This housing joins bearing, reducer and motor of a robot's elbow. It is bolted under the second arm's floor and reaches up through it to the motor. Datum: the output bearing's seat; distances run from there toward the motor.

- Bearing 95 x 15 mm, eight M4 screws on Ø83
- Shaft seal 42 x 4 mm close behind it, running on a Ø32 hub
- Gear ring Ø60 x 6.5, seated at 28.5, twelve M3 screws on Ø54; a Ø42.5 cup turns in front of it
- Arm floor: face at 29, bore Ø92, recess Ø114; eight M4 screws on Ø105 come from the motor's side; one 4 mm dowel on the same circle
- Motor flange: face at 42.5, spigot Ø70 x 2.5, four M4 screws on Ø83

Outside the recess, the first arm leaves Ø102. Peak torque 44 N m, tilting moment 120 N m. Grease must stay in. 2,000 a year.

Bearing, gear ring and motor must share one axis, so the part is turned from 6061-T6 bar, with its seats as plain steps.

The bearing sits in a 4 mm deep lip. Tilting puts 4 x 120 / (8 x 0.083) = 720 N on the worst M4, whose thread in the aluminium is 10.5 mm deep. The seal is pressed into a Ø42 bore against a thin shoulder of Ø38. Behind it a Ø46 room leaves the turning cup 1.7 mm all round.

A Ø113 flange, 7 mm thick, bears on the arm's floor. Its eight holes are tapped, because the screws arrive from the far side. A Ø92 pilot centres the housing in the floor.

At the motor end, a 3 mm deep Ø70 mouth takes the spigot. A groove 2.2 wide and 1.2 deep round it squeezes a 1.5 mm O-ring by 20% and keeps the grease in.

CAD program (CadQuery, mm):

```python
"""Elbow housing. z = 0 is the output bearing's seat; the motor's side is -z, which points up in the robot."""

import math
import cadquery as cq

FIT = 0.02  # play of a pilot, taken off the shaft
LEAD_IN = 0.5
PITCH = {3: 0.5, 4: 0.7, 5: 0.8, 8: 1.25}
CLEAR = {3: 3.4, 4: 4.5, 5: 5.5, 8: 9}
JOINT_DOWEL_SEAT = 3.98
BEARING_D = 95
BEARING_TRACK = 66
BEARING_OUTER_PCD = 83
HOUSING_D, HOUSING_LIP, HOUSING_RELIEF = 100, 4, 0.5
SEAL_D = 42
SEAL_FLOOR = -4.7
WEB_BORE, WEB_LOW = 38, -5.8  # the shoulder on which the seal stops
HOUSING_FLANGE, HOUSING_SEAT, SPLINE_SEAT, HOUSING_END, HOUSING_PILOT = -22, -29, -28.5, -42.5, 92
ADAPTER_PILOT = 70
ADAPTER_PCD = 83
O_RING_WIDTH = 2.2
O_RING_DEPTH = 1.2
ELBOW_SET = dict(size=17, od=60, w=6.5, pcd=54, pitch_d=43.2, drop=20.2, boss=27.2, bore=11, boss_pcd=19, boss_n=6, hub=19,
                 room=46, flange=113, flange_pcd=105, flange_tapped=True)


def polar(radius, angle):
    return radius * math.cos(math.radians(angle)), radius * math.sin(math.radians(angle))


def circle_of(pcd, count, start=0):
    return [polar(pcd / 2, start + 360 * k / count) for k in range(count)]


def bore(body, points, z, d, depth):
    """Holes from height z; a negative depth goes down."""
    return body.cut(cq.Workplane("XY", origin=(0, 0, z)).pushPoints(points).circle(d / 2).extrude(depth))


def tap(body, points, z, d, depth):
    """A blind thread; the tap drill goes three pitches deeper."""
    body = bore(body, points, z, d, depth)
    return bore(body, points, z, d - PITCH[d], depth + math.copysign(3 * PITCH[d], depth))


def broken(corners):
    """A turned outline (r, z); a corner with a third number is chamfered by that much."""
    points = []
    for k, (r, z, *size) in enumerate(corners):
        for other in (corners[k - 1], corners[(k + 1) % len(corners)]) if size else ():
            far = math.dist((r, z), other[:2])
            points.append((r + (other[0] - r) * size[0] / far, z + (other[1] - z) * size[0] / far))
        if not size:
            points.append((r, z))
    return points


BEARING_HOLES = circle_of(BEARING_OUTER_PCD, 8, 22.5)
ADAPTER_HOLES = circle_of(ADAPTER_PCD, 4)


def flange_holes(gear):
    return circle_of(gear["flange_pcd"], 8, 22.5)


def flange_dowel(gear):
    return gear["flange_pcd"] / 2, 0


def housing_outline(gear):
    body, flange, pilot, room = HOUSING_D / 2, gear["flange"] / 2, (HOUSING_PILOT - FIT) / 2, gear["room"] / 2
    mouth, groove, groove_floor = ADAPTER_PILOT / 2, ADAPTER_PILOT / 2 + O_RING_WIDTH, HOUSING_END + O_RING_DEPTH
    web, seal = WEB_BORE / 2, SEAL_D / 2
    step = [] if gear["od"] == ADAPTER_PILOT else [(mouth, HOUSING_END + 3), (gear["od"] / 2, HOUSING_END + 3, LEAD_IN)]
    return [(BEARING_D / 2, HOUSING_LIP, LEAD_IN), (body, HOUSING_LIP, LEAD_IN), (body, HOUSING_FLANGE), (flange, HOUSING_FLANGE, LEAD_IN),
            (flange, HOUSING_SEAT), (pilot, HOUSING_SEAT), (pilot, HOUSING_END, LEAD_IN), (groove, HOUSING_END), (groove, groove_floor),
            (mouth, groove_floor, 0.3), *step, (gear["od"] / 2, SPLINE_SEAT), (room, SPLINE_SEAT, LEAD_IN), (room, WEB_LOW), (web, WEB_LOW), (web, SEAL_FLOOR), (seal, SEAL_FLOOR),
            (seal, -HOUSING_RELIEF, LEAD_IN), (BEARING_TRACK / 2 + 1, -HOUSING_RELIEF), (BEARING_TRACK / 2 + 1, 0), (BEARING_D / 2, 0)]


gear = ELBOW_SET

housing = cq.Workplane("XZ").polyline(broken(housing_outline(gear))).close().revolve(360, (0, 0, 0), (0, 1, 0))
housing = tap(housing, BEARING_HOLES, 0, 4, -10.5)
housing = tap(housing, circle_of(gear["pcd"], 12), SPLINE_SEAT, 3, 8.5)
housing = tap(housing, ADAPTER_HOLES, HOUSING_END, 4, 12)
housing = bore(housing, flange_holes(gear), HOUSING_FLANGE, 4 if gear["flange_tapped"] else CLEAR[4], HOUSING_SEAT - HOUSING_FLANGE)
housing = bore(housing, [flange_dowel(gear)], HOUSING_FLANGE, JOINT_DOWEL_SEAT, HOUSING_SEAT - HOUSING_FLANGE)

result = housing
```
